This hollow rod with its piston carries the nozzle of a bottle blowing cylinder, moving 44 mm forward in a 70.5 mm bore. Control air reaches 8.6 bar; blow air at 41.4 bar flows inside, round a 14 mm stretch rod. Positions in mm from the tip, drawn back:

- nozzle: pilot 42.2 x 8 with O-ring, then M45 x 1.5; bore 36.2, 110 deep
- seal and guide for a 49.9 rod: 95 to 169 over the stroke
- forward stop lands at 174
- piston seals stay between 181 and 202
- a cushion ring 37 x 56.5 x 5 ends at 202.5; a 52 mm nose, chamfered to 51 at its face, presses on it with 3.5 kN
- a 35 mm stem with a 35 mm long M30 x 1.5 end seats at 189.5, tightened to 80 Nm; primer, hydraulic sealant and thread locker on the thread keep the blow air in and the joint fast

We need 400 a year.

Rod and piston are one piece of 6061-T6, turned from bar, their running surfaces in one chucking so that they run true, then hard anodised and polished for the seals.

The thinnest wall is 1.4 mm, under the tip's O-ring groove. Blow air puts 4.14 x 18.1 / 1.4 = 54 MPa there, which the alloy carries easily. Behind the nozzle's bore the passage narrows to 22 mm, still 4 mm clear of the stretch rod all round.

The collar that meets the stop is 8 mm long, with flats 60 mm apart to hold the rod while the stem is tightened. Behind it, two 6.5 mm grooves take U-cups facing opposite ways.

The rear end is hollowed to 54 mm for the nose, with a 56.5 mm groove into which the cushion springs. An 8 mm long pilot bore behind the thread centres the stem.

The model, in FreeCAD:

```python
"""Front rod."""

import FreeCAD as App
import Part
from FreeCAD import Vector

PROJECTION = 120
NOZZLE_THREAD = 45
FRONT_BORE = 70.5
STROKE = 44
PAD_T, PAD_GROOVE, PAD_LIP = 5, 5.2, 1.25  # every pad is sprung into a groove
CUP_L = 6
CUP_ROOM = 0.5
CUP_GROOVE = CUP_L + CUP_ROOM
EDGE = 0.5
ROD_D = 49.9
NOSE_WALL = 5
TIP_D, TIP_L, TIP_BORE, TIP_BORE_L = 42.2, 8, 36.2, 110  # the bore's depth
THREAD_END, RELIEF_D, TAPER_START, TAPER_END = 44.5, 42.6, 49.5, 56
AIR_BORE = 22
COLLAR_X = PROJECTION + NOSE_WALL + PAD_T + STROKE
COLLAR_L, COLLAR_FLATS = 8, 60  # a spanner holds the rod here; the length keeps the front seal behind 181
PISTON_L, LIP_L, LIP_D = 22, 2, 66
PISTON_X, PISTON_D, PISTON_GROOVE_D = COLLAR_X + COLLAR_L, FRONT_BORE - 0.5, FRONT_BORE - 10
FRONT_ROD_L = PISTON_X + PISTON_L
STEM_D, STEM_THREAD, STEM_THREAD_L, PILOT_L = 35, 30, 35, 8  # M30 x 1.5
RECESS_D, RECESS_LIP_L = 54, 1.5
PISTON_PAD_GROOVE = (FRONT_ROD_L - RECESS_LIP_L - PAD_T, PAD_GROOVE, RECESS_D + 2 * PAD_LIP)
JOINT_X = PISTON_PAD_GROOVE[0] - PILOT_L
SOCKET_X, SOCKET_CORE = JOINT_X - STEM_THREAD_L - 4, STEM_THREAD - 1.5
TIP_GROOVE = (2.5, 2.65, 39)
PISTON_GROOVES = [(x, CUP_GROOVE, PISTON_GROOVE_D) for x in (PISTON_X + LIP_L, FRONT_ROD_L - LIP_L - CUP_GROOVE)]
SOCKET_RELIEF = (SOCKET_X, 4, STEM_THREAD + 0.6)
FRONT_ROD_OUTSIDE = [
    (0, TIP_D - 2 * EDGE), (EDGE, TIP_D), (TIP_L, TIP_D), (TIP_L, NOZZLE_THREAD - 2), (TIP_L + 1, NOZZLE_THREAD),
    (THREAD_END, NOZZLE_THREAD), (THREAD_END + 2, RELIEF_D), (TAPER_START, RELIEF_D), (TAPER_END, ROD_D),
    (COLLAR_X, ROD_D), (COLLAR_X, LIP_D - 2 * EDGE), (COLLAR_X + EDGE, LIP_D),
    (PISTON_X + LIP_L + 1, LIP_D), (PISTON_X + LIP_L + 1, PISTON_D), (FRONT_ROD_L, PISTON_D)]
PISTON_REAR_LIP = (FRONT_ROD_L - LIP_L, LIP_L, LIP_D)
FRONT_ROD_MOUTH = [(0, TIP_BORE + 2 * EDGE), (EDGE, TIP_BORE), (TIP_BORE_L, TIP_BORE), (TIP_BORE_L, AIR_BORE)]
FRONT_ROD_SOCKET = [(SOCKET_X - 3, AIR_BORE), (SOCKET_X, SOCKET_CORE), (SOCKET_X, STEM_THREAD), (JOINT_X, STEM_THREAD),
                    (JOINT_X, STEM_D), (JOINT_X + PILOT_L, STEM_D), (JOINT_X + PILOT_L, RECESS_D), (FRONT_ROD_L, RECESS_D)]


def section(profile):
    """Half the section of a round piece, to be revolved about x."""
    points = [Vector(x, d / 2, 0) for x, d in profile]
    return Part.Face(Part.makePolygon(points + points[:1]))


def cut_grooves(body, grooves, from_d):
    for x, width, d in grooves:
        groove = section([(x, d), (x + width, d), (x + width, from_d), (x, from_d)])
        body = body.cut(groove.revolve(Vector(0, 0, 0), Vector(1, 0, 0), 360))
    return body


rod = section(FRONT_ROD_OUTSIDE + (FRONT_ROD_MOUTH + FRONT_ROD_SOCKET)[::-1]).revolve(
    Vector(0, 0, 0), Vector(1, 0, 0), 360)
rod = cut_grooves(rod, [TIP_GROOVE, *PISTON_GROOVES, PISTON_REAR_LIP], FRONT_BORE)
rod = cut_grooves(rod, [SOCKET_RELIEF, PISTON_PAD_GROOVE], AIR_BORE)

flat = Part.makeBox(COLLAR_L, LIP_D, LIP_D, Vector(COLLAR_X, -LIP_D / 2, COLLAR_FLATS / 2))
rod = rod.cut(flat).cut(flat.mirror(Vector(0, 0, 0), Vector(0, 0, 1)))

result = rod.removeSplitter()
Part.show(result)
```
